- A robot vacuum's side brush rises by itself when its motor reverses: its hub then climbs along a helix, 15 mm per turn. For that, something must hold the hub back lightly. This part rubs on it.
- The hub is a smooth TPU cylinder, 22.6 mm across, turning at 200 rpm. It covers heights of 21 to 41 mm above the ground when down, and 26 to 46 mm when up.
- A fixed wall stands 4.1 mm from the hub's surface. Soft foam 3 mm thick, cut to this part's outline, is bonded to the wall and carries the part. Squeezed by 0.5 mm, it presses with about 1 N.
- Lifting the brush takes 0.2 N. The motor gives 40 N mm.
- Dust, hair, some damp. 200,000 a year.

Lifting needs 0.2 N x 15 / (2 pi) = 0.5 N mm at the hub, plus friction in the slots. Squeezed by about 0.4 mm, the foam presses with 1 x 0.4 / 0.5 = 0.8 N, which with a friction coefficient of about 0.3 gives 0.8 x 0.3 x 11.3 = 2.7 N mm. That leaves a good margin for lifting and costs the motor less than a tenth of its torque.

Felt rubs quietly on TPU and needs no grease. At 1.5 mm thick, with the 3 mm foam behind it, the stack is 4.5 mm in a 4.1 mm gap. The foam is squeezed by about 0.4 mm and follows wear.

The hub covers only heights 26 to 41 mm in both positions. A pad 10 mm high, set from 28 to 38 mm, always has hub in front of it. At that squeeze the round hub touches a strip about 6 mm wide, so 8 mm of width is enough. It is a plain rectangle, cut on a steel-rule die.

The part in build123d (millimetres):

```python
"""Drag pad. Rubs on the hub: its drag makes the hub climb its helix when the motor reverses, and holds it there.
Drawn lying flat: x runs along the pad's height, and z = 0 is the face on the foam."""

from math import radians, sin, tan
from build123d import *

DRAFT = 0.6
ROUND_DRAFT = 0.7
FRAMES = {"Z": (Plane.XY, 1), "Y": (Plane.XZ, -1), "X": (Plane.YZ, 1)}


def poly(*corners):
    """A polygon; a third number rounds that corner."""
    ends = []
    for before, corner, after in zip(corners[-1:] + corners, corners, corners[1:] + corners[:1]):
        here, r = Vector(corner[:2]), corner[2] if len(corner) > 2 else 0
        back, on = (Vector(before[:2]) - here).normalized(), (Vector(after[:2]) - here).normalized()
        half = radians(back.get_angle(on)) / 2
        ends.append([here + back * (r / tan(half)), here + (back + on).normalized() * (r / sin(half) - r), here + on * (r / tan(half))] if r else [here])
    arcs = [Edge.make_three_point_arc(*end) for end in ends if len(end) == 3]
    lines = [Edge.make_line(a[-1], b[0]) for a, b in zip(ends, ends[1:] + ends[:1]) if (a[-1] - b[0]).length > 1e-5]
    return outline(lines + arcs)


def outline(edges):
    face = Face(Wire(edges))
    return face if face.normal_at().Z > 0 else -face


def rect(x0, x1, y0, y1, r=0, grow=0):
    (x0, x1), (y0, y1) = sorted((x0, x1)), sorted((y0, y1))
    return poly((x0 - grow, y0 - grow, r), (x1 + grow, y0 - grow, r), (x1 + grow, y1 + grow, r), (x0 - grow, y1 + grow, r))


def patch(at, length, width, r=0, angle=0):
    return Pos(*at) * Rot(0, 0, angle) * rect(-length / 2, length / 2, -width / 2, width / 2, r)


def prism(sketch, start, end, axis="Z", draft=DRAFT):
    """A sketch drawn from start to end along an axis; it narrows by the draft on its way."""
    frame, way = FRAMES[axis]
    along, solids = Vector(0, 0, way * (end - start)), []
    for face in (face for part in (sketch if isinstance(sketch, list) else [sketch]) for face in part.faces()):
        solid = Solid.extrude(face, along)
        if draft:
            walls = [f for f in solid.faces() if abs(f.normal_at().Z) < 0.5]
            solid = solid.draft(walls, Plane((0, 0, 0), z_dir=along), draft * (ROUND_DRAFT / DRAFT if len(walls) == 1 else 1))
        solids.append(frame.offset(way * start) * solid)
    return solids


def pad(sketch, start, end, axis="Z", draft=DRAFT):
    add(prism(sketch, start, end, axis, draft))


def block(sketch, start, end, axis="Z"):
    pad(sketch, start, end, axis, 0)


DRAG_T = (3, 1.5)

with BuildPart() as felt:
    block(patch((0, 0), 10, 8), 0, DRAG_T[1])

result = felt.part
```
